A golf trolley's axle, mast and front tube all meet in this piece. Datum: middle of the axle; x back, y up, z left.

- Aluminium axle tubes, 64 mm outside, butt at z = ±66, with spigots 61.4 by 3.9 mm. A 57 mm carrier slides through.
- Two removable 25 mm tubes fit over 20.44 mm sleeves sunk 36 mm. Front mouth: 86 mm out, 7.5° below forward, with a 25.1 mm bore ring, 4 mm long, behind it. Mast mouth: (55, 98.8), leaning 3.5° forward. Both have slots 14.05 wide, 10 deep, facing ±z.
- A lead whose plugs need a 12 mm bore runs from axle to mast.
- Anti-tip stem: 16 mm, 34 deep, mouth 70 out, 45° below rearward; 6 mm pin 56 out.
- M16 × 1.5 socket: z = -45, 14° above rearward, face 37 out.
- 1/4-36 UNS aerial: z = -52, 70° above rearward, face 31.5 out.

Mast moment 78 N m, front 60. Rain. 1,500 yearly.

Three limbs and a pad on one barrel, with a curved passage inside, call for a casting. At 1,500 a year a gravity die pays, and A356 fills it well and can be welded to the axle tubes.

The barrel swells from 64 mm at its ends to 68 in the middle, which gives the die its draft. Its 58 mm bore passes the carrier with 0.5 mm all round. Recesses of 61.5 by 4 mm centre the axle tubes for welding.

The mast limb is an elbow of 40 mm radius, 27 mm outside with a 16 mm bore for the lead. The limb's weakest section is at the foot of the sleeve's seat, 26.4 mm outside and 20.5 inside: 78,000 / 1,150 = 68 MPa. Blends of 8 mm ease the limbs into the barrel.

Both mouths are milled: a 20.5 mm seat for the bonded sleeve, and two dogs, 14 mm wide and 9 long, which enter the tubes' slots and take the twist. The socket's pad and the aerial's seat are faced flat for their seals, by cuts 24 and 12 mm across. The pad's sides slope at 20°, so its flat is only 20.7 mm wide, which leaves 2.4 mm on each side of the M16 thread.

The part in CadQuery (millimetres):

```python
"""Centre node."""

import math
import cadquery as cq

TUBE_D = 25
AXLE_D = 64
NODE_D, NODE_L, NODE_BLEND, LIMB_D, ELBOW_R = 68, 132, 8, 27, 40
NODE_BORE = 58
ELBOW_BORE = 16
LAP_D = 61.5
LAP_L = 4
BED_SLOPE = 7.5
STUB_END = 86
ELBOW_RISE = 14
ELBOW_AT = 62
MAST_LEAN = 3.5
MAST_JOINT = 84
ELBOW_ANGLE = 90 + MAST_LEAN - ELBOW_RISE
ELBOW_SETBACK = ELBOW_R * math.tan(math.radians(ELBOW_ANGLE / 2))
TIP_D, TIP_BORE, TIP_L, TIP_DEPTH, TIP_ANGLE, TIP_PIN_AT, TIP_PIN_D = 22, 16, 70, 34, -45, 56, 6  # socket of the anti-tip wheel
BOSS_FOOT, BOSS_H, BOSS_TOP, BOSS_Y, BOSS_STOCK, BOSS_FACE = 28, 10, 37, 45, 0.8, 24  # pad of the battery's socket, in line with the elbow
SOCKET_THREAD = 16
AERIAL_D = 11
AERIAL_ANGLE = 70
AERIAL_Y = 52
AERIAL_FACE = 12
AERIAL_WALL = 2.5
SMA_THREAD = 6.35
AERIAL_SEAT = NODE_BORE / 2 + AERIAL_WALL
EDGE = 0.5
CLICK_BORE = 20.5
SLEEVE_IN = 36
DOG_W, DOG_L, DOG_LEAD = 14, 9, 1.5  # two flat dogs of the node take the steering torque
RING_L = 4


def polar(r, angle):
    return r * math.cos(math.radians(angle)), r * math.sin(math.radians(angle))


def radial(angle, r, z):
    """A place on a cylinder about Z, with its own z pointing outward."""
    return cq.Plane((*polar(r, angle), z), (0, 0, -1), (*polar(1, angle), 0))


def limb_end(angle, reach, foot=(0, 0)):
    """The mouth of a limb that runs from foot at an angle, with its own z along the limb."""
    x, y = polar(reach, angle)
    return cq.Plane((foot[0] + x, foot[1] + y, 0), (*polar(1, angle - 90), 0), (*polar(1, angle), 0))


NODE_BOSS, NODE_AERIAL = radial(ELBOW_RISE, BOSS_TOP, -BOSS_Y), radial(AERIAL_ANGLE, AERIAL_SEAT, -AERIAL_Y)
NODE_TIP = radial(TIP_ANGLE, TIP_L, 0)
STUB = limb_end(180 + BED_SLOPE, STUB_END)
MAST = limb_end(90 + MAST_LEAN, MAST_JOINT, polar(ELBOW_AT, ELBOW_RISE))


def rod(place, d, start, end):
    """A cylinder along the z of a place, from start to end."""
    return cq.Workplane(place).workplane(offset=start).circle(d / 2).extrude(end - start)


def elbow_bend(d, start):
    """The elbow's bend as a rod of diameter d, from start along its rise."""
    x, y = polar(ELBOW_R, ELBOW_ANGLE - 90)
    path = (
        cq.Workplane("XY")
        .moveTo(start, 0)
        .lineTo(ELBOW_AT - ELBOW_SETBACK, 0)
        .tangentArcPoint((x, ELBOW_R + y))
    )
    return (
        cq.Workplane("YZ", origin=(start, 0, 0))
        .circle(d / 2)
        .sweep(path)
        .rotate((0, 0, 0), (0, 0, 1), ELBOW_RISE)
    )


def node_barrel():
    """Two cones, for draft, with a round crown."""
    half, draft = NODE_L / 2, 1.1 * (NODE_D - AXLE_D) / 2
    crown = []
    for i in range(1, 21):
        t = i / 20
        s = t * (1 - t)
        crown.append((AXLE_D / 2 + draft * 20 * s / (1 + 18 * s), half * (2 * t - 1) / (1 + 18 * s)))
    return (
        cq.Workplane("YZ")
        .moveTo(0, -half)
        .lineTo(AXLE_D / 2, -half)
        .spline(crown, tangents=[(draft, half), (-draft, half)], includeCurrent=True)
        .lineTo(0, half)
        .close()
        .revolve(360, (0, 0), (0, 1))
    )


def node_outside():
    """The node without its hollows: barrel, front stub, mast elbow, anti-tip socket and pad."""
    root, straight = NODE_BORE / 3, ELBOW_SETBACK - MAST_JOINT
    mast = (
        cq.Workplane(MAST)
        .transformed(rotate=(90, 0, 0))
        .polyline([(0, straight), (LIMB_D / 2, straight), (TUBE_D / 2, 0), (TUBE_D / 2, DOG_L), (0, DOG_L)])
        .close()
        .revolve(360, (0, 0), (0, 1))
    )
    body = (
        node_barrel()
        .union(rod(STUB, LIMB_D, root - STUB_END, DOG_L))
        .union(rod(NODE_TIP, TIP_D, root - TIP_L, 0))
        .union(elbow_bend(LIMB_D, root))
        .union(mast)
    )
    barrel = max(body.faces().vals(), key=lambda face: face.Area())
    body = body.newObject([edge for wire in barrel.innerWires() for edge in wire.Edges()]).fillet(NODE_BLEND)
    # The pad runs into the elbow, with draft along the axle.
    side = BOSS_FOOT / 2 + BOSS_Y * math.tan(math.radians(2))
    pad = (
        cq.Workplane(NODE_BOSS)
        .transformed(rotate=(0, 1, 0))
        .workplane(offset=-BOSS_H)
        .moveTo(*polar(BOSS_FOOT / 2, -88))
        .threePointArc((BOSS_FOOT / 2, 0), polar(BOSS_FOOT / 2, 88))
        .lineTo(-BOSS_Y, side)
        .lineTo(-BOSS_Y, -side)
        .close()
        .extrude(BOSS_H + BOSS_STOCK, taper=20)
    )
    return body.union(pad)


def node_core():
    """The barrel's bore and the lead's way up the elbow."""
    axle = cq.Plane((0, 0, 0), (0, 1, 0), (0, 0, 1))
    return (
        rod(axle, NODE_BORE, -NODE_L / 2, NODE_L / 2)
        .union(elbow_bend(ELBOW_BORE, NODE_BORE / 3))
        .union(rod(MAST, ELBOW_BORE, ELBOW_SETBACK - MAST_JOINT, DOG_L))
    )


def sleeve_seat(place):
    """What is cut from a limb's end: the sleeve's seat, and all of the wall above z = 0 but two dogs."""
    half = DOG_W / 2
    room = rod(place, CLICK_BORE, -SLEEVE_IN, DOG_L)
    for k in (-1, 1):
        room = room.union(
            cq.Workplane(place)
            .transformed(rotate=(90, 0, 0))
            .polyline([(k * half, 0), (k * LIMB_D, 0), (k * LIMB_D, DOG_L), (k * (half - DOG_LEAD), DOG_L), (k * half, DOG_L - DOG_LEAD)])
            .close()
            .extrude(LIMB_D, both=True)
        )
    return room


part = node_outside().cut(node_core())
for z in (-NODE_L / 2, NODE_L / 2 - LAP_L):
    part = part.cut(cq.Workplane("XY", origin=(0, 0, z)).circle(LAP_D / 2).extrude(LAP_L))
for click in (STUB, MAST):
    part = part.cut(sleeve_seat(click))
part = part.cut(
    cq.Workplane(STUB)
    .workplane(offset=-RING_L)
    .circle(LIMB_D)
    .circle(TUBE_D / 2)
    .extrude(RING_L + DOG_L)
)
part = (
    part.copyWorkplane(cq.Workplane(NODE_TIP))
    .pushPoints([(0, 0)])
    .cskHole(TIP_BORE, TIP_BORE + 2 * EDGE, 90, TIP_DEPTH)
)
part = part.cut(
    cq.Workplane("XY")
    .moveTo(*polar(TIP_PIN_AT, TIP_ANGLE))
    .circle(TIP_PIN_D / 2)
    .extrude(TIP_D, both=True)
)
for place, face, d, depth in ((NODE_BOSS, BOSS_FACE, SOCKET_THREAD, 2 * BOSS_H), (NODE_AERIAL, AERIAL_FACE, SMA_THREAD, AERIAL_D)):
    part = part.cut(rod(place, face, 0, 3)).cut(rod(place, d, -depth, 0))

result = part
```
